- This part links a clutch lever to the pushrod of its master cylinder, so that the rod stays straight while the lever swings.
- It stands in a 10 mm upright hole through the lever's heel, which is 12.7 mm thick, and turns there by 28° at each pull.
- Datum: the point where the hole's axis meets the rod's axis, at mid thickness.
- The rod has an M6 x 1 thread and screws in square to the hole; its tail ends 3.75 mm past the datum. It enters the heel through a closed window, 7 mm high at mid thickness, on the cylinder's side only; the hole's opposite wall is whole.
- An M3 x 4 mm dog-point screw comes from below and bears on the rod's 4.6 mm neck at the datum.
- Nothing limits the height above the lever, but the top is in the rider's view and must be bright.
- Force along the rod: 1,235 N at a panic pull.
- Rain and road dirt; greased at assembly. Yearly need: 400.

Brass C360 runs well against an aluminium lever with only grease, and it turns and taps easily. The visible head is polished and chromed, while the journal stays bare.

The journal is 9.96 mm across, 0.04 mm smaller than its hole. The cross hole leaves 9.96 x 12.7 - 28 = 98 mm² of it to bear, so a panic pull gives 1,235 / 98 = 13 MPa, and I leave out a separate bush. The M6 cross thread leaves about 2 mm of brass on either side.

A head 11.5 mm across and 1.2 mm thick rests on the lever and carries the barrel, so it drops in from above. The rod then keeps it from lifting out. The journal is 13 mm long, 0.3 mm more than the lever's thickness. An M3 hole runs up its axis from below to the cross thread, and takes the lock screw out of sight with its end just inside the brass.

The model, in OpenSCAD:

```openscad
// Barrel. Its journal is bare brass, greased, and turns in the heel. Its origin is on the rod's axis.

$fn = 96;

RUN = 0.04;
BREAK = 0.3;
LEVER_T = 12.7;
BARREL_D = 10;
BARREL_L = 13;
BARREL_HEAD_D = 11.5;
BARREL_HEAD_T = 1.2;
ROD_D = 6;
GRUB_D = 3;

under_head = LEVER_T / 2;

module barrel() {
    journal_r = (BARREL_D - RUN) / 2;
    head_r = BARREL_HEAD_D / 2;
    bottom = under_head - BARREL_L;
    top = under_head + BARREL_HEAD_T;

    rotate_extrude()
        polygon([
            [0, bottom],
            [journal_r - BREAK, bottom],
            [journal_r, bottom + BREAK],
            [journal_r, under_head],
            [head_r, under_head],
            [head_r, top - BREAK],
            [head_r - BREAK, top],
            [0, top]
        ]);
}

module rod_hole() {
    rotate([0, 90, 0])
        cylinder(d = ROD_D, h = 2 * BARREL_D, center = true);
}

module grub_hole() {
    translate([0, 0, -BARREL_L])
        cylinder(d = GRUB_D, h = BARREL_L);
}

difference() {
    barrel();
    rod_hole();
    grub_hole();
}
```
